Design the plate that carries a robot's wet cloth. Owners pull it off by hand.

Datum: floor under the robot's centre; y rearward, mm. The robot's underside is at z = 14, its floor 2 thick, radius 162.
- Cloth and tape fill z = 0 to 4.
- The plate floats 2 down and 1.5 up.
- Wheels, at x = ±106 to ±124, reach back to y = 28 under the robot when up, and to 31.8 halfway through their drop. A tail roller fills x = ±9, y = 146 to 158.
- Holes in the robot's floor: 6.3 round at (±52, 128); slots 2.8 x 9.4 at (±126.65, 78), their outer edges bevelled 1 mm at 45 degrees on top.
- Springs, 6.4 across, 0.85 N each: (±100, 72), (0, 132).
- Water drips at y = 56, x = ±22 and ±66, from a rail whose underside is at z = 10.4.
- A sump hangs to z = 9 over x = 74 to 113, y = 93 to 107.
- A sensor at (-88, 54) must detect a 5 x 3 magnet.

The plate must not stop the robot at 11 mm sills. 60,000 a year.

The springs press with only 2.6 N in all, so the plate can be light: moulded ABS with a 2 mm floor from z = 4 to 6. A rim and ribs rise to 8.6. Even 1.5 higher they clear the water rail by 0.3.

The outline follows a 158 mm radius behind the wheels, with a notch for the tail roller. Ahead of it, a ramp climbs at about 28 degrees to z = 11.4, so with the cloth on the floor an 11 mm sill meets the ramp and lifts the plate, and after 1.5 mm the robot's rear with it. Straight across, the ramp's front edge at y = 31 would be in the tyres' way: half dropped, with the plate up, they reach y = 31.7 and would rub on it by 0.7 mm. So over x = ±103 to ±127 the edge stands back at y = 33, 1.3 mm clear of them; the rest of the ramp still meets the sill first.

Two pins of 6.2 mm slide in the round holes and keep it in place. Two snap hooks pass the slots. Their barbs stand 1.7 mm above the robot's floor and land 0.35 mm below its top, on the slots' bevels, which sets the drop at 2 mm and lets a pull by hand slide them off. Four rests end 1.5 mm below the underside and set the lift. One of them holds the magnet under the sensor.

Rings locate the springs. Holes of 7 mm let water through to the cloth, and a low area clears the sump. Windows under the hooks let the mould form their barbs without slides.

The model, in CadQuery:

```python
"""Mop plate. Floats on three springs and two guide pins, between its hooks and its rests."""

import math

import cadquery as cq

DRAFT = 1
DEEP = 0.6  # draft of tall walls
OUT = 230  # well past the plate's edge; outlines and ribs are drawn out to here before they are trimmed
GLUED = 0.08
BARB_SET = 0.3  # a barb is set so much lower, as it lands on the bevel of its slot
BELLY, FLOOR = 14, 16  # underside and top of the chassis floor
TAIL, TAIL_R, TAIL_W = (152, 8), 6, 12  # a roller 2 off the floor, which lets the robot rock back by 0.8 degrees at most
VALVE = (80, 100)
MOP_MAGNET = (-88, 54)
RAIL_Y = 56
OUTLETS = {-66: 1.8, -22: 1.2, 22: 1.2, 66: 1.8}
MOP_R, MOP_FRONT, MOP_HOOK, MOP_RAMP = 158, 45, (128, 78), 140
TYRE_GAPS, TYRE_GAP = [(115, 31), (-115, 31)], (24, 4)  # notches in the ramp's front edge, back to y = 33: a half-dropped tyre reaches y = 31.7
MOP_DROP, MOP_LIFT, MOP_FLOOR, MOP_GUIDES = 2, 1.5, 6, [(52, 128), (-52, 128)]
MOP_SPRINGS, MOP_SPRING = [(100, 72), (-100, 72), (0, 132)], (6.4, 0.4, BELLY - MOP_FLOOR)  # outside, wire, fitted length; with the plate's weight they press the cloth down with 3.3 N
SIDES = (1, -1)  # left, right


def level(z):
    return cq.Workplane("XY", origin=(0, 0, z))


def lean(height, taper=DRAFT):
    """How far a drafted wall leans in over that height."""
    return height * math.tan(math.radians(taper))


def rect(x0, x1, y0, y1, r=0):
    outline = cq.Sketch().push([((x0 + x1) / 2, (y0 + y1) / 2)]).rect(abs(x1 - x0), abs(y1 - y0)).reset()
    return outline.vertices().fillet(r).reset() if r else outline


def posts(profile, spots):
    """A profile of (radius, z) points, turned about each spot."""
    post = cq.Workplane("XZ").polyline(profile).close().revolve(360, (0, 0, 0), (0, 1, 0)).val()
    return cq.Workplane("XY").pushPoints(spots).eachpoint(lambda spot: post.moved(spot))


def hook(root, catch, tip, width=8, thickness=1.3):
    """A snap hook that stands along z with its face on y = 0 and its barb toward +y. The barb is cored through a window and is narrower than its stem, so that the steel can lean."""
    barb = catch - BARB_SET
    side = [(-0.2, root), (-0.1, barb), (0.6, barb), (0.6, barb + 0.5), (-0.2, tip), (0.1 - thickness, tip), (-0.2 - thickness, root)]
    whole = (
        cq.Workplane("YZ").polyline(side).close().extrude(width, both=True)
        .intersect(level(root).rect(width, 10).extrude(tip - root, taper=DRAFT))
    )
    for s in SIDES:
        flank = rect(s * (width / 2 - 1), s * width, -0.1, 2)
        whole = whole.cut(level(barb).placeSketch(flank).extrude(tip + 1 - barb))
    return whole


def at_latch(part, s):
    return part.rotate((0, 0, 0), (0, 0, 1), -90 * s).translate((s * (MOP_HOOK[0] + 0.1), MOP_HOOK[1], 0))


def sump_outline(grow=0):
    return rect(VALVE[0] - 6 - grow, 113 + grow, VALVE[1] - 7 - grow, VALVE[1] + 7 + grow, 2 + grow)


def mop_outline(grow=0):
    front = MOP_FRONT - grow
    return (
        cq.Sketch()
        .circle(MOP_R + grow)
        .push([(0, (front + OUT) / 2)])
        .rect(2 * OUT, OUT - front, mode="i")
        .reset()
        .vertices("<Y")
        .fillet(8 + grow)
        .reset()
    )


def tail_outline(grow=0):
    """The notch for the tail roller; it narrows as the plate grows."""
    return rect(grow - TAIL_W - 1, TAIL_W + 1 - grow, TAIL[0] - TAIL_R - 3 + grow, OUT, 3)


rim, top = 8.6, BELLY - MOP_LIFT
pin_top = FLOOR + MOP_DROP + 3

# drafted plate
plate = (
    level(4)
    .placeSketch(mop_outline(), mop_outline(-lean(rim - 4)).moved(cq.Location(cq.Vector(0, 0, rim - 4))))
    .loft(ruled=True)
    .cut(level(4).placeSketch(tail_outline()).extrude(rim - 4, taper=-DRAFT))
)

# hollow between the rim, the ribs and the spring cups
depth = rim - MOP_FLOOR
ribs = (
    level(MOP_FLOOR)
    .pushPoints([(x, OUT / 2) for x in (-110, -77, -44, 44, 77, 110)])
    .rect(1.4, OUT)
    .extrude(depth)
    .union(level(MOP_FLOOR).pushPoints([(0, y) for y in (64, 90, 120)]).rect(2 * OUT, 1.4).extrude(depth))
)
cups = (
    level(MOP_FLOOR)
    .pushPoints(MOP_SPRINGS)
    .circle((MOP_SPRING[0] + 3.4) / 2)
    .circle((MOP_SPRING[0] + 0.8) / 2)
    .extrude(depth)
)
hollow = (
    level(MOP_FLOOR)
    .placeSketch(mop_outline(-1.6))
    .extrude(depth)
    .cut(level(MOP_FLOOR).placeSketch(tail_outline(-1.6)).extrude(depth))
    .cut(ribs)
    .cut(cups)
)
plate = plate.cut(hollow).cut(level(7.2).placeSketch(sump_outline(1)).extrude(rim - 7.2))

# ramp
ramp = [
    (MOP_FRONT + 1, 4),
    (MOP_FRONT + 1, MOP_FLOOR),
    (MOP_FRONT - 12, top - 0.3),
    (MOP_FRONT - 14, top - 0.3),
    (MOP_FRONT - 14, top - 1.1),
    (MOP_FRONT, 4),
]
plate = (
    plate
    .union(cq.Workplane("YZ").polyline(ramp).close().extrude(MOP_RAMP, both=True))
    .cut(level(MOP_FLOOR).pushPoints(TYRE_GAPS).rect(*TYRE_GAP).extrude(BELLY - MOP_FLOOR))
)

# rests, each with a seat for a magnet over a drafted core
rests = [MOP_MAGNET, (120, 54), (30, 136), (-30, 136)]
rest = [
    (2 - lean(top - 3 - MOP_FLOOR), MOP_FLOOR),
    (4, MOP_FLOOR),
    (4 - lean(top - MOP_FLOOR), top),
    ((5 + GLUED) / 2, top),
    ((5 + GLUED) / 2, top - 3),
    (2, top - 3),
]
plate = plate.union(posts(rest, rests))

# guide pins, hollow down to the rim and chamfered at the tip
pin = [
    (0, MOP_FLOOR),
    (3.1, MOP_FLOOR),
    (3.1 - lean(pin_top - 0.4 - MOP_FLOOR, DEEP), pin_top - 0.4),
    (3.1 - lean(pin_top - MOP_FLOOR, DEEP) - 0.4, pin_top),
    (1.6, pin_top),
    (1.6 - lean(pin_top - rim, DEEP), rim),
    (0, rim),
]
plate = plate.union(posts(pin, MOP_GUIDES))

# outlets
plate = plate.cut(level(4).pushPoints([(x, RAIL_Y) for x in OUTLETS]).circle(3.5).extrude(MOP_FLOOR - 4))

# hooks, each with a window under its barb
latch = hook(MOP_FLOOR, FLOOR + MOP_DROP, pin_top)
window = level(4).placeSketch(rect(-4.5, 4.5, -0.2, 1.6)).extrude(MOP_FLOOR - 4)
for s in SIDES:
    plate = plate.union(at_latch(latch, s)).cut(at_latch(window, s))

result = plate
```
